This is the lower body of a 5.9 kg indoor robot, to which everything else is fixed. Positions are in mm from the floor point midway between the wheels; the front is −y.
- Two caster stems at (0, −124) and (0, 140), each in two F686 flanged bearings seated at z 40.1 and 55. The casters sweep a 25.2 mm radius.
- Wheel modules enter from below, x ±82 to ±142.5, y −90 to 40; their motors, 28 across, reach in to x ±41 at y −59; screws at (±76, −26), (±126.5, −80), (±129, 47).
- Battery 48 × 138 × 45, centred at y −25, changed from below; its plug stands out 8 mm on the +x side, at y 30.
- Circuit board on a 110 × 60 hole pattern about (0, 83), z 36.
- Upper body on four M4 screws at (±54, −22) and (±68, 96), z 66; each front one takes 65 N.
- Bumper slides back 6 mm on 5.6 mm pegs at (±71, −133). Two tongues, 8 × 6 at x ±84, z 38.5, carry it and push back two sprung levers on posts at (±35, −114), which work a switch each.
- Four cliff sensors, 20 × 10 × 10, look down through the floor at (±46.5, −151.5) and (±135, −59). Two charging contacts are screwed on from below at (±47, −110). The main switch snaps into the back at x 24, z 56.
- A top cover is screwed on at (±108, −103) and (±118, 85), z 66, and a bottom cover at (±31, −88), (±20, 50) and (±95, 85).
- Must pass 15 mm sills.
- 20 a year.

So many seats in one datum favour a single piece, and 20 a year rules out a mould this size. I sinter it in PA12, standing on edge against warping.

The floor is 3 mm thick and the round wall 4 mm. Ribs and the walls of the battery well stiffen the floor between its large openings. Each caster swivels in a cone, 27 mm in radius at the floor, which carries a bearing boss on top. Both bearing seats of a caster are reamed as one bore of 12.95 mm, so they line up and grip.

The M4 posts are 12 mm across with 6 mm holes for brass inserts, which leaves 3 mm of wall. Sloped runners beside the casters reach down to 6 mm above the floor and lift the tub onto a sill.

Only the left bumper slot guides its peg closely, at 6.2 mm wide. The right one is 7.2 mm, so the bumper can swing without wedging.

The model, in FreeCAD:

```python
"""Chassis tub."""

import math
import FreeCAD as App
import Part
from FreeCAD import Vector

SIDES = (1, -1)  # left, right
WALL = 2.5  # ribs and thin inner walls
LEAD_IN = 0.3
M4_INSERT = (6, 8)
PLASTIC_PRESS = 0.05
BODY_R = 177
BUMPER_TRAVEL = 6
BUMPER_FLOAT = 0.8
TONGUE_X, TONGUE_SIZE, TONGUE_Z, TONGUE_END_Y, TONGUE_PLAY = 84, (8, 6), 38.5, -118, 2  # they carry the bumper, and are free sideways
PEG_AT, PEG_D = (71, -133), 5.6
BUFFER_X, BUFFER_Y, BUFFER_Z = (66, 76), -147, (22, 34)  # pads of the chassis that take a collision
LEVER_PIVOT, LEVER_POST_D, LEVER_T, LEVER_W, LEVER_REST = (35, -114), 6, 7, 6, 0.35  # with the bumper off, it moves on so far to a stop
BUMPER_SPRING_X = 72
BUMPER_SPRING_L = 22
BUMPER_SPRING_D = 7
BUMPER_SWITCH_X, BUMPER_SWITCH_PRESS = 55, 9  # degrees of the switch's lever
CHASSIS_R, CHASSIS_Y, CHASSIS_WALL = 164, 4, 4
FLOOR_Z, FLOOR_TOP, SPLIT_Z, COVER_Z = 19, 22, 44, 66
SLIDE_PLAY = 0.3  # between sintered pieces, a side
PILOT = 2.3
BOSS_D = 7.5
COVER_SCREWS = [(108, -103), (118, 85)]
PLATE_POSTS = [(54, -22), (68, 96)]  # their screws are reached from above, under a loose lid, and the whole upper body lifts off
BATTERY_SIZE = (48, 138, 45)
BATTERY_Y = -25
BATTERY_PLUG = (8, 14, 10)
BATTERY_POCKET_Y = (2, 38)  # beside the plug, for the loop of lead that lets the pack out of its well
FENCE_X, FENCE_Y = 34, (-84, -14)  # with the battery well it makes a channel that keeps the leads off the motor
BOTTOM_T = 3
BOTTOM_SCREWS = [(31, -88), (20, 50), (95, 85)]
CLIFF_SIZE = (20, 10, 10)
CLIFF_AT = [(46.5, -151.5, 17), (135, -59, 90)]  # x, y, turn; the front pair looks down 37 ahead of the trailing caster
CLIFF_CLIPS = [(149, y) for y in (-28, 0, 28)]  # each side sensor's lead lies on the floor, outside the fender
CONTACT_AT = (47, -110)
CONTACT_TAG = (5, 11)
CONTACT_TAG_X = 20
BOARD_AT = (0, 83, 36)
BOARD_HOLES = (110, 60)
ROCKER_X, ROCKER_Y, ROCKER_Z = 24, 166, 56  # the main switch, in the back of the chassis
ROCKER_PANEL = (30, 25)
ROCKER_PANEL_T = 1.8
FLOOR_LIGHT_Z = 25
FLOOR_LIGHT_HOLE_X = 57
LED_W = 10
CASTERS_Y = (-124, 140)
FORK_TOP = 38
FORK_BOSS = (8, 1)
STEM_FLANGE, STEM_BOSS_D, STEM_BOSS_TOP = (15, 1.1), 20, 55  # flange of an F686 bearing
WELL_R, WELL_TOP = (27, 14), FORK_TOP + FORK_BOSS[1] + STEM_FLANGE[1]  # at the floor and at the roof
RUNNER_X, RUNNER_L, RUNNER_SOLE, RUNNER_Z = (29, 33), 48, 8, 6  # sloped runners beside each caster lift it onto a sill, and leave it 6 to climb
RUNNER_NOSE = 30  # the front pair's slope runs on up to the floor, so far ahead of the stem
BEARING_D = 13
BEARING_SEAT = BEARING_D - PLASTIC_PRESS
PIVOT_X = (80.5, 120.5)
HOUSING_X = (82, 119.5)
FENDER_X = 140
HOUSING_FRONT = -90
FENDER_R = 40
FENDER_WALL_X = FENDER_X + WALL  # its outer wall shuts the wheel in
MODULE_EARS = [((76, -26), (1, 0)), ((126.5, -80), (-1, 0)), ((129, 47), (0, -1))]  # x, y of the screw, and the way from it to the housing
MODULE_SCREWS, EAR_W, EAR_L, MODULE_PLAY = [at for at, _ in MODULE_EARS], 11, 8, 0.5
MOTOR_WAY = (37, (-75, -39))  # x and y of the opening in the floor that passes the motor
SWITCH_SIZE, SWITCH_HOLES, SWITCH_HINGE = (19.8, 10.2, 6.4), 9.5, (-8.6, 7.6)  # subminiature microswitch
SWITCH_LEVER = (16, 0.3)
SWITCH_LIFT = 12.5
SWITCH_SET, SWITCH_SEAT_T, NUT_BAR = 1, 5.1, (15, 5, 2)  # it slides so far each way, and is set to be pressed 0.4 past its click and 0.4 short of its stop
BUMPER_SWITCH_AT = (BUMPER_SWITCH_X, LEVER_PIVOT[1] - LEVER_W / 2 - SWITCH_HINGE[1] - SWITCH_LEVER[0] * math.sin(math.radians(SWITCH_LIFT - BUMPER_SWITCH_PRESS)) - SWITCH_LEVER[1] / 2)
POST_D = 12


def both(points):
    """Each point of the left side, and its twin on the right."""
    return [(s * p[0], *p[1:]) for p in points for s in SIDES]


def slab(x, y, z):
    """A box between two values on each axis."""
    return Part.makeBox(abs(x[1] - x[0]), abs(y[1] - y[0]), abs(z[1] - z[0]), Vector(min(x), min(y), min(z)))


def posts(points, d, z0, z1):
    """Upright cylinders at points in plan."""
    return [Part.makeCylinder(d / 2, abs(z1 - z0), Vector(x, y, min(z0, z1))) for x, y in points]


def bars(points, d, y0, y1):
    """Cylinders along y at points x, z."""
    return [Part.makeCylinder(d / 2, abs(y1 - y0), Vector(x, min(y0, y1), z), Vector(0, 1, 0)) for x, z in points]


def prism(points, way):
    """A polygon, extruded."""
    return Part.Face(Part.makePolygon([*points, points[0]])).extrude(way)


def slot(at, travel, d, z0, z1):
    """An upright slot along y, whose round ends are so far apart."""
    x, r = at[0], d / 2
    y0, y1 = about(at[1], travel)
    outline = Part.Wire([
        Part.Arc(Vector(x + r, y1, z0), Vector(x, y1 + r, z0), Vector(x - r, y1, z0)).toShape(),
        Part.makeLine(Vector(x - r, y1, z0), Vector(x - r, y0, z0)),
        Part.Arc(Vector(x - r, y0, z0), Vector(x, y0 - r, z0), Vector(x + r, y0, z0)).toShape(),
        Part.makeLine(Vector(x + r, y0, z0), Vector(x + r, y1, z0)),
    ])
    return Part.Face(outline).extrude(Vector(0, 0, z1 - z0))


def about(middle, size):
    """The two ends of a size about its middle."""
    return middle - size / 2, middle + size / 2


def corners(size, at=(0, 0)):
    """The four corners of a hole pattern."""
    return [(x, y) for x in about(at[0], size[0]) for y in about(at[1], size[1])]


def twin(shape):
    """A shape of the left side, and its mirror image."""
    return [shape, shape.mirror(Vector(0, 0, 0), Vector(1, 0, 0))]


def chassis_disc(inset, z0, z1):
    disc = posts([(0, CHASSIS_Y)], 2 * (CHASSIS_R - inset), z0, z1)[0]
    x, y, _ = CLIFF_AT[0]  # the seam of the disc lies in the bulge round this sensor
    disc.rotate(Vector(0, CHASSIS_Y, 0), Vector(0, 0, 1), math.degrees(math.atan2(y - CHASSIS_Y, x)))
    return disc


def cliff_places():
    return [App.Placement(Vector(s * x, y, FLOOR_TOP), App.Rotation(Vector(0, 0, 1), s * turn)) for x, y, turn in CLIFF_AT for s in SIDES]


def cliff_pocket():
    """Two walls, and two catches that snap over the sensor."""
    length, width, height = CLIFF_SIZE
    walls = [slab(about(0, length - 4), (s * (width / 2 + 0.15), s * (width / 2 + 2)), (0, height - 3)) for s in SIDES]
    x = length / 2 + 0.1
    profile = [(x, 0), (x + 1.2, 0), (x + 1.2, height + 2.5), (x + 0.3, height + 2.5), (x - 0.6, height + 0.1), (x, height + 0.1)]
    catch = prism([Vector(px, 3, pz) for px, pz in profile], Vector(0, -6, 0))
    return Part.makeCompound(walls + twin(catch))


def cliff_bay(room):
    """The wall bulges round each front sensor; or the room in that bulge."""
    length, width, _ = CLIFF_SIZE
    if room:
        bay = slab(about(0, length + 4.6), about(0, width + 0.3), (0, SPLIT_Z - FLOOR_TOP))
    else:
        bay = slab(about(0, length + 9), about(0, width + 4.3), (FLOOR_Z - FLOOR_TOP, SPLIT_Z - FLOOR_TOP))
        bay = bay.makeFillet(3, [e for e in bay.Edges if e.BoundBox.ZLength > 1])
    return [bay.transformed(place.toMatrix()) for place in cliff_places()[:2]]


def caster_wells(wall):
    """A cone over each caster, or with no wall the room in which it swivels."""
    (foot, roof), top = WELL_R, WELL_TOP + wall
    wells = []
    for y in CASTERS_Y:
        base = Part.makeCylinder(foot + wall, FLOOR_TOP - FLOOR_Z, Vector(0, y, FLOOR_Z))
        cone = Part.makeCone(foot + wall, roof + wall, top - FLOOR_TOP, Vector(0, y, FLOOR_TOP))
        wells.append(base.fuse(cone).common(chassis_disc(2, 0, SPLIT_Z)))
    return wells


def bearing_bores():
    """The bore over each caster, with a lead-in at both ends."""
    r = BEARING_SEAT / 2
    bores = posts(stems, BEARING_SEAT, WELL_TOP + LEAD_IN, STEM_BOSS_TOP - LEAD_IN)
    for x, y in stems:
        bores.append(Part.makeCone(r + LEAD_IN, r, LEAD_IN, Vector(x, y, WELL_TOP)))
        bores.append(Part.makeCone(r, r + LEAD_IN, LEAD_IN, Vector(x, y, STEM_BOSS_TOP - LEAD_IN)))
    return bores


def runners():
    all_four = []
    outline = symmetric([(RUNNER_SOLE / 2, RUNNER_Z), (RUNNER_L / 2, FLOOR_Z - BOTTOM_T), (RUNNER_L / 2, FLOOR_Z)])
    for y, points in zip(CASTERS_Y, ([*outline[:3], (-RUNNER_NOSE, FLOOR_Z), outline[-1]], outline)):
        for x in (RUNNER_X[0], -RUNNER_X[1]):
            runner = prism([Vector(x, y + py, pz) for py, pz in points], Vector(RUNNER_X[1] - RUNNER_X[0], 0, 0))
            sole = [e for e in runner.Edges if e.BoundBox.XLength > 1 and e.BoundBox.ZMax < RUNNER_Z + 0.1]
            all_four.append(runner.makeFillet(8, sole))
    return all_four


def rocker_panel():
    """A box on the back of the tub, open toward the inside."""
    (wide, high), top, front = ROCKER_PANEL, COVER_Z - SLIDE_PLAY, ROCKER_Y - 10
    panel = slab(about(ROCKER_X, wide), (front, ROCKER_Y), (top - high, top))
    panel = panel.cut(slab(about(ROCKER_X, wide - 2 * WALL), (front, ROCKER_Y - ROCKER_PANEL_T), (SPLIT_Z, top - 2)))
    return panel.cut(slab(about(ROCKER_X, 19.4), (front, ROCKER_Y), about(ROCKER_Z, 13)))  # 19.2 x 13 rocker cut-out, 0.2 longer in a thick panel


def ear(at, way, grow, length=EAR_L):
    """An ear of the left module housing in plan, round about its screw."""
    r = EAR_W / 2 + grow
    arc = Part.Arc(Vector(0, r, 0), Vector(-r, 0, 0), Vector(0, -r, 0)).toShape()
    sides = Part.makePolygon([Vector(0, -r, 0), Vector(length, -r, 0), Vector(length, r, 0), Vector(0, r, 0)])
    plan = Part.Face(Part.Wire([arc, *sides.Edges]))
    plan.rotate(Vector(0, 0, 0), Vector(0, 0, 1), math.degrees(math.atan2(way[1], way[0])))
    plan.translate(Vector(*at, 0))
    return plan


def module_bays():
    """The openings in the floor through which the wheel modules go in from below."""
    inner, outer, front, half = HOUSING_X[0] - MODULE_PLAY, HOUSING_X[1] + MODULE_PLAY, HOUSING_FRONT - MODULE_PLAY, FENDER_R + MODULE_PLAY
    (motor, (ahead, behind)), boss, rim = MOTOR_WAY, PIVOT_X[0] - MODULE_PLAY, FENDER_WALL_X + MODULE_PLAY
    outline = [(boss, front), (outer, front), (outer, -half), (rim, -half), (rim, half), (inner, half), (inner, behind), (motor, behind), (motor, ahead), (boss, ahead)]
    up = Vector(0, 0, FLOOR_TOP - FLOOR_Z)
    bays = twin(prism([Vector(x, y, FLOOR_Z) for x, y in outline], up))
    for at, way in MODULE_EARS:
        plan = ear(at, way, MODULE_PLAY)
        plan.translate(Vector(0, 0, FLOOR_Z))
        bays += twin(plan.extrude(up))
    return bays


def ear_blocks():
    """Each bridges the place of an ear, and takes its screw."""
    blocks = []
    for at, way in MODULE_EARS:
        plan = ear(at, way, MODULE_PLAY + WALL, EAR_W / 2)
        plan.translate(Vector(0, 0, FLOOR_TOP))
        blocks += twin(plan.extrude(Vector(0, 0, 10)))
    return blocks


def switch_slots(at, z0, z1):
    """For the two screws of a microswitch, which is set along y."""
    return [slot((x, at[1]), 2 * SWITCH_SET, 2.4, z0, z1) for x in about(at[0], SWITCH_HOLES)]


def lead_clip():
    """A lead of 1.6 along y is pushed into it from above."""
    clip = slab(about(0, 6), about(0, 5), (0, 3.2))
    return clip.cut(bars([(0, 1.2)], 2, -3, 3) + [slab(about(0, 1.3), (-3, 3), (1.2, 4))])


def symmetric(half):
    """A closed outline from the corners of its left half."""
    return half + [(-x, y) for x, y in reversed(half)]


across, along = about(0, BATTERY_SIZE[0] + 1), about(BATTERY_Y, BATTERY_SIZE[1] + 1)
stems, lever_z = [(0, y) for y in CASTERS_Y], about(TONGUE_Z, LEVER_T)
seat_y, rest_y = LEVER_PIVOT[1] + LEVER_W / 2 + BUMPER_SPRING_L, LEVER_PIVOT[1] - LEVER_W / 2 - LEVER_REST
board, switch_z = corners(BOARD_HOLES, BOARD_AT), TONGUE_Z - SWITCH_SIZE[2] / 2
bar_z = switch_z - SWITCH_SEAT_T

tub = chassis_disc(0, FLOOR_Z, SPLIT_Z)
tub = tub.makeChamfer(1, [e for e in tub.Edges if e.BoundBox.ZMax < FLOOR_Z + 0.1])
tub = tub.fuse(cliff_bay(room=False))
tub = tub.cut([chassis_disc(CHASSIS_WALL, FLOOR_TOP, SPLIT_Z), *cliff_bay(room=True)])

# battery well, cable fences, caster wells, runners and the panel of the main switch
added = [slab((across[0] - WALL, across[1] + WALL), (along[0] - WALL, along[1] + WALL), (FLOOR_TOP, COVER_Z))]
added += twin(slab((FENCE_X, FENCE_X + WALL), FENCE_Y, (FLOOR_TOP, COVER_Z - SLIDE_PLAY)))
added += caster_wells(3) + posts(stems, STEM_BOSS_D, WELL_TOP, STEM_BOSS_TOP)
added += [*runners(), rocker_panel()]
tub = tub.fuse(added).removeSplitter()

# ribs
ribs = [slab((-145, 145), about(y, WALL), (FLOOR_TOP, FLOOR_TOP + 4)) for y in (62, 108)]
for y in (PLATE_POSTS[0][1], 12):
    ribs += twin(slab((0, HOUSING_X[0] - 1), about(y, WALL), (FLOOR_TOP, FLOOR_TOP + 10)))
for x, y in ((PLATE_POSTS[1][0], 12), (COVER_SCREWS[1][0], FENDER_R + 2)):
    ribs += twin(slab(about(x, WALL), (y, BODY_R), (FLOOR_TOP, FLOOR_TOP + 10)))
tub = tub.fuse([rib.common(chassis_disc(1, 0, SPLIT_Z)) for rib in ribs]).removeSplitter()

# posts and bosses
added = posts(both(PLATE_POSTS), POST_D, FLOOR_TOP, COVER_Z) + posts(both(COVER_SCREWS), BOSS_D + 1, FLOOR_TOP, COVER_Z) + posts(board, 7, FLOOR_TOP, BOARD_AT[2])
added += posts(both([*BOTTOM_SCREWS, CONTACT_AT]), BOSS_D, FLOOR_TOP, FLOOR_TOP + 8)
added += ear_blocks()
tub = tub.fuse(added).removeSplitter()

# buffers, guides, lever posts and stops, spring seats and switch pedestals of the bumper
added = twin(slab(BUFFER_X, (BUFFER_Y, 0), BUFFER_Z).cut(chassis_disc(CHASSIS_WALL - 1, 0, SPLIT_Z)))
added += twin(slab(about(TONGUE_X, TONGUE_SIZE[0] + 2 * (TONGUE_PLAY + WALL)), (-BODY_R, TONGUE_END_Y - 3), (FLOOR_TOP, SPLIT_Z + 0.5)).common(chassis_disc(CHASSIS_WALL - 1, 0, SPLIT_Z)))
added += posts(both([LEVER_PIVOT]), 2 * LEVER_POST_D, FLOOR_TOP, lever_z[0]) + posts(both([LEVER_PIVOT]), LEVER_POST_D, lever_z[0], lever_z[1] + 5)
added += twin(slab(about(BUMPER_SPRING_X, 5), (rest_y - 4, rest_y), (FLOOR_TOP, lever_z[1])))
added += twin(slab(about(BUMPER_SPRING_X, 10), (seat_y, seat_y + 4), (FLOOR_TOP, lever_z[1] + 1))) + bars(both([(BUMPER_SPRING_X, TONGUE_Z)]), BUMPER_SPRING_D - 2, seat_y - 3, seat_y)
added += twin(slab(about(BUMPER_SWITCH_AT[0], NUT_BAR[0] + 6), about(BUMPER_SWITCH_AT[1], 8), (FLOOR_TOP, switch_z)))
added += [cliff_pocket().transformed(place.toMatrix()) for place in cliff_places()] + [lead_clip().translated(Vector(*at, FLOOR_TOP)) for at in both(CLIFF_CLIPS)]
tub = tub.fuse(added).removeSplitter()

# openings
cuts = [slab(across, along, (FLOOR_Z, COVER_Z)), slab((0, across[1] + BATTERY_PLUG[0] + 2), BATTERY_POCKET_Y, (FLOOR_Z, COVER_Z))]
cuts += twin(slab(about(BUMPER_SWITCH_AT[0], NUT_BAR[0] + 1), about(BUMPER_SWITCH_AT[1], 8), (bar_z - NUT_BAR[2] - 1, bar_z)))
cuts += caster_wells(0) + bearing_bores()  # two F686 bearings each
cuts += twin(slab(about(TONGUE_X, TONGUE_SIZE[0] + 2 * TONGUE_PLAY), (-BODY_R, TONGUE_END_Y), about(TONGUE_Z, TONGUE_SIZE[1] + 2 * SLIDE_PLAY)))
cuts += [slab(about(0, CLIFF_SIZE[0] - 4), about(0, CLIFF_SIZE[1] - 3), (-4, 0)).transformed(place.toMatrix()) for place in cliff_places()]
cuts += twin(slab(about(CONTACT_AT[0] + CONTACT_TAG_X, 4), about(CONTACT_AT[1], CONTACT_TAG[0] + 1), (FLOOR_Z, FLOOR_TOP)))
cuts += bars([(-FLOOR_LIGHT_HOLE_X, FLOOR_LIGHT_Z + LED_W / 2)], 6, 120, BODY_R)
tub = tub.cut(cuts)

cuts = module_bays()
for side, play in zip(SIDES, (SLIDE_PLAY, BUMPER_FLOAT)):  # the front ends of these slots keep the bumper; only the left one guides it, so that it cannot wedge
    at, width = (side * PEG_AT[0], PEG_AT[1] + BUMPER_TRAVEL / 2 + BUMPER_FLOAT), PEG_D + 2 * play
    cuts.append(slot(at, BUMPER_TRAVEL + PEG_D + 2 * BUMPER_FLOAT - width, width, FLOOR_Z, FLOOR_TOP))
tub = tub.cut(cuts)

# screw holes
holes = posts(both(PLATE_POSTS), M4_INSERT[0], COVER_Z - M4_INSERT[1] - 2, COVER_Z) + posts(both(COVER_SCREWS), PILOT, COVER_Z - 9, COVER_Z) + posts(board, PILOT, BOARD_AT[2] - 9, BOARD_AT[2])
holes += posts(both([*BOTTOM_SCREWS, CONTACT_AT, *MODULE_SCREWS]), PILOT, FLOOR_Z, FLOOR_TOP + 8)
for at in both([BUMPER_SWITCH_AT]):
    holes += switch_slots(at, bar_z, switch_z)
tub = tub.cut(holes).removeSplitter()

result = tub
Part.show(result)
```
